A 24 V motor turns a cleaning disc through this worm. Distances run along the motor's axis from its mounting face.

The motor's boss stands out 2 mm. Its shaft is 2.3 mm thick and 7 mm long, with a 1 x 5 mm cross pin at 4 mm. The motor's own bearings may take no thrust.

The worm drives an acetal wheel of 30 teeth: module 0.8, helix 9.2 degrees right-hand, pitch diameter 24.3 mm. The wheel's centre is at 15.8 mm, and the axes are 14.7 mm apart. A ball bearing, 3 x 7 x 3 mm, sits from 25 to 28 mm and is held both ways in the case.

It runs at 7,000 rpm in grease, in both directions. Thrust is 26 N, or 52 N when the disc is blocked; the torque is then 35 mN m. Annual need: 120,000.

Thrust changes sides with the direction, and the motor may feel none of it. So the worm is fixed to the ball bearing both ways, between a 4.2 mm collar and a groove for an E-clip, and floats on the motor. Its bore and the slot for the cross pin are each 0.7 mm deeper than they need be.

Free-cutting brass runs well on acetal. Bore, thread and journal are turned in one holding, so they run true; the 1.1 mm slot is milled afterwards.

The centre distance leaves a pitch diameter of 5 mm with slight play. A single start with a lead of 2.55 mm fits the wheel, and the thread is 6.6 mm outside.

A 2.9 mm neck lets the thread tool run out. At 35 mN m it sees 16 x 35/(π x 2.9³) = 7 MPa in torsion. Bending is worse. With the disc blocked, the wheel pushes the worm aside with 19 N and 14 N, square to each other, and the thrust tilts it with 52 x 2.5 = 130 N mm. So up to 15 N rests on the motor's shaft, 9.4 mm from the neck's far end: 32 x 15 x 9.4/(π x 2.9³) = 59 MPa. The thread's 3 mm core sees more, at the wheel, 13.3 mm from the hub's open end: up to 32 x 15 x 13.3/(π x 3³) = 75 MPa. In normal work both are half of that, reversed at every turn, and half-hard brass stands over 100 MPa.

CAD program (build123d, mm):

```python
"""Worm. Its bearing takes the thrust both ways, between the collar and an E-clip. The hub slides on the motor's shaft and is driven by the cross pin, so no thrust reaches the motor.
Z starts at the hub's open end, 2.5 mm out from the motor's mounting face. WORM_X and BEARING_X count from a point 3 mm out from that face."""

from math import radians, tan
from build123d import *

WORM_MODULE = 0.8
WORM_PITCH_D = 5
LEAD = 2.55
WORM_D = WORM_PITCH_D + 2 * WORM_MODULE
WORM_X, WORM_HUB_D, WORM_HUB_L, WORM_START, WORM_END, WORM_L, WORM_BORE, WORM_BORE_L, WORM_SLOT = -0.5, 5, 7, 9.4, 19.5, 27.2, 2.35, 5.2, (1.1, 2.7)
NECK_D, COLLAR_R, JOURNAL_D, WORM_CLIP_D, WORM_CLIP_T = 2.9, 2.1, 3, 1.9, 0.5
BEARING = (3, 7, 3)
BEARING_X = 22
BASE = (Align.CENTER, Align.CENTER, Align.MIN)
CUT = Mode.SUBTRACT


def section(*corners):
    """A face through the corners (a, b), or (a, b, radius) where one is rounded."""
    with BuildSketch() as sketch:
        with BuildLine():
            Polyline(*(c[:2] for c in corners), close=True)
        make_face()
        for a, b, radius in (c for c in corners if len(c) == 3):
            fillet(sketch.vertices().sort_by_distance((a, b, 0))[0], radius)
    return sketch.sketch


def turned(*corners, arc=360):
    """A section (radius, height) revolved about Z."""
    with BuildPart() as part:
        with BuildSketch(Plane.XZ):
            add(section(*corners))
        revolve(axis=Axis.Z, revolution_arc=arc)
    return part.part


WORM_ROOT = WORM_PITCH_D - 2.5 * WORM_MODULE
WORM_GAP = LEAD / 2 - 2.5 * WORM_MODULE * tan(radians(20))  # width of the thread's root
WORM_RUN_IN = WORM_HUB_L + 1  # the groove's middle, on X
WORM_SHOULDER = BEARING_X - WORM_X
WORM_CLIP_Z = WORM_SHOULDER + BEARING[2]

flare = WORM_GAP / 2 + (WORM_D / 2 + 0.1 - WORM_ROOT / 2) * tan(radians(20))
hub, journal, groove_end = WORM_HUB_D / 2, JOURNAL_D / 2 - 0.005, WORM_CLIP_Z + WORM_CLIP_T + 0.05
with BuildPart() as groove:
    with BuildSketch(Plane.XZ):
        add(section((WORM_ROOT / 2, -WORM_GAP / 2), (WORM_D / 2 + 0.1, -flare), (WORM_D / 2 + 0.1, flare), (WORM_ROOT / 2, WORM_GAP / 2)))
    sweep(path=Edge.make_helix(LEAD, LEAD, WORM_PITCH_D / 2), is_frenet=True)
with BuildPart() as worm:
    add(turned((WORM_BORE / 2 + 0.3, 0), (hub - 0.3, 0), (hub, 0.3), (hub, WORM_HUB_L), (NECK_D / 2, WORM_HUB_L), (NECK_D / 2, WORM_START), (WORM_D / 2, WORM_START), (WORM_D / 2, WORM_END),
               (COLLAR_R, WORM_END), (COLLAR_R, WORM_SHOULDER), (journal, WORM_SHOULDER), (journal, WORM_CLIP_Z), (WORM_CLIP_D / 2, WORM_CLIP_Z), (WORM_CLIP_D / 2, groove_end),
               (journal, groove_end), (journal, WORM_L - 0.3), (journal - 0.3, WORM_L), (0, WORM_L), (0, WORM_BORE_L + 1.2), (1.1, WORM_BORE_L + 0.55),
               (1.1, WORM_BORE_L), (WORM_BORE / 2, WORM_BORE_L), (WORM_BORE / 2, 0.3)))
    for k in range(6):
        add(Pos(0, 0, WORM_RUN_IN + k * LEAD) * groove.part, mode=CUT)
    Box(WORM_HUB_D + 1, *WORM_SLOT, align=BASE, mode=CUT)

result = worm.part
```
